This is the core of a toy excavator's turning house. Datum: the swivel axis at the house's underside; depths run from the face that the operator's cab covers. An 11.5 mm upright pin passes 10 mm deep, with its head's underside 26.8 mm up. The boom, 14 mm thick with a 20 mm round foot, pivots 20 mm ahead and 12 up, and is pressed on the far face with 100 N. Its M4 screw reaches 20.85 mm past the boom into a lock nut, 7 mm over flats and 5 high, which no tool can reach; the nut drags with up to 0.9 Nm. The cab has a 6 mm hole, 3 deep, for the screw's tip. The boom stops 111° above level, its rear edge then at 120°. Beyond the boom a side piece is glued on. Cab and side are located by 6 mm dowels, 25 long and 10 deep in them, 10.5 behind and 8 up; the side has another, 2 ahead and 12 up. Rooms vary in damp. 2,000 a year.

Walnut, routed to 48 × 26 mm in side view. The 26 mm height leaves 0.8 mm under the pin's head, and damp takes about 0.3 mm of it. The pin's bore is 12 mm, and the 20 mm main thickness leaves 4 mm of wood on each side.

Behind the boom a web stands out 14.5 mm to carry the side piece, which gives the boom 0.5 mm of side play. The web's front clears the foot by 1.5 mm, and its upper part slopes at 120°, so the raised boom lies flat on it.

A broached hexagon, 7.1 mm over flats and 5.5 mm deep, holds the nut on all six flats. I estimate that it bears 1.2 Nm or more; to be tested.

Round the screw the block's far face is relieved, 13 mm across and 0.5 mm deep, so the foot rubs further out, where friction has more lever. The upper dowel's hole stops 3 mm short of the pin's bore.

CAD program (FreeCAD, mm):

```python
"""Centre block."""

import math

import FreeCAD as App
import Part
from FreeCAD import Vector

DOWEL_D = 6
DOWEL_L = 25
HOUSE_DOWEL_IN = 10
GLUE_ROOM = 0.5  # under the end of a pin in a blind hole
SWIVEL_BORE = 12
NUT_AF = 7
SCREW_HOLE, NUT_POCKET = 4.2, NUT_AF + 0.1
SEAT_D = 13
FOOT_RELIEF = 0.5  # in the block, so that only the rim of the boom's foot rubs
SIDE_PLAY = 0.25
BAR_T = 14
BLOCK_T = 20
BLOCK_H = 26
BLOCK_BACK = -16
SLOT_W = BAR_T + 2 * SIDE_PLAY
BLOCK = [(BLOCK_BACK, 0, 3), (32, 0, 10), (32, BLOCK_H, 10), (BLOCK_BACK, BLOCK_H, 2)]
WEB = [(BLOCK_BACK, 0, 0), (8.5, 0, 0), (8.5, 16.5, 6), (3, BLOCK_H, 0), (BLOCK_BACK, BLOCK_H, 0)]  # the raised boom lies on its slope
FOOT_PIN, HOUSE_DOWEL, WEB_DOWEL = (20, 12), (-10.5, 8), (2, 12)
NUT_DEPTH = 5.5


def rounded(corners, thickness):
    """A board on z = 0, its outline a polygon that has a radius at each corner."""
    points = [Vector(x, y, 0) for x, y, radius in corners]
    board = Part.Face(Part.makePolygon(points + points[:1])).extrude(Vector(0, 0, thickness))
    for x, y, radius in corners:
        if radius:
            middle = Vector(x, y, thickness / 2)
            edge = min(board.Edges, key=lambda e: e.CenterOfMass.distanceToPoint(middle))
            board = board.makeFillet(radius, [edge])
    return board


def hole(position, diameter, top, depth):
    """The cutter of a hole that goes down from z = top."""
    return Part.makeCylinder(diameter / 2, depth, Vector(*position, top - depth))


web = rounded(WEB, BLOCK_T + SLOT_W).common(rounded(BLOCK, BLOCK_T + SLOT_W))

nut_radius = NUT_POCKET / math.cos(math.pi / 6) / 2
nut_corners = [
    Vector(*FOOT_PIN, 0) + Vector(nut_radius * math.cos(i * math.pi / 3), nut_radius * math.sin(i * math.pi / 3), 0)
    for i in range(6)
]
nut_pocket = Part.Face(Part.makePolygon(nut_corners + nut_corners[:1])).extrude(Vector(0, 0, NUT_DEPTH))

block = rounded(BLOCK, BLOCK_T).fuse(web)
for cutter in (
    hole(FOOT_PIN, SCREW_HOLE, BLOCK_T, BLOCK_T),
    hole(FOOT_PIN, SEAT_D, BLOCK_T, FOOT_RELIEF),
    nut_pocket,
    hole(HOUSE_DOWEL, DOWEL_D, BLOCK_T + SLOT_W, BLOCK_T + SLOT_W),
    hole(WEB_DOWEL, DOWEL_D, BLOCK_T + SLOT_W, DOWEL_L - HOUSE_DOWEL_IN + GLUE_ROOM),
    Part.makeCylinder(SWIVEL_BORE / 2, BLOCK_H, Vector(0, 0, BLOCK_T / 2), Vector(0, 1, 0)),
):
    block = block.cut(cutter)

result = block.removeSplitter()
Part.show(result)
```
